Inside an oil-filled transformer, each bushing's 12 mm threaded stem is drawn tight against the lower end of a porcelain tube. The nut presses through a brass washer 40 mm in diameter. Something must lie between brass and porcelain, since hard metal on glazed ceramic starts cracks.

- The porcelain has a flat end at least 42 mm across, and a bore of 14 or 16 mm.
- A slot 32 × 4.5 mm crosses that end and needn't be filled.
- The nut takes 15 N m, about 6.3 kN of pull.
- It lies in mineral oil, or in the dry air just above it, for the transformer's life, from -45 to 100 °C, and must not foul the oil.
- One part should suit both bores.
- Needed each year: 2,800.

Pressboard yields enough to bed on fired porcelain, and it is at home in hot transformer oil.

The ring is 40 mm outside, like the washer, so the nut's whole pull is spread. Over the larger bore and the slot about 980 mm² of porcelain remains, and the pressure is 6,300 / 980 = 6.4 MPa, a light load for pressboard.

The hole is 12.5 mm, sized to the stem and not to the porcelain. The stem centres the ring, and the same ring serves both bores.

It is 1.5 mm thick. A flat ring with no fine detail can be cut from sheet on a steel-rule die, which is cheap enough for a few thousand a year and needs no finishing.

CAD program (CadQuery, mm):

```python
"""Stem cushion."""

import cadquery as cq

CUSHION_T = 1.5
STEM_D = 12
STEM_WASHER_D = 40
STEM_HOLE = STEM_D + 0.5


result = (
    cq.Workplane("XY")
    .circle(STEM_WASHER_D / 2)
    .circle(STEM_HOLE / 2)
    .extrude(CUSHION_T)
)
```
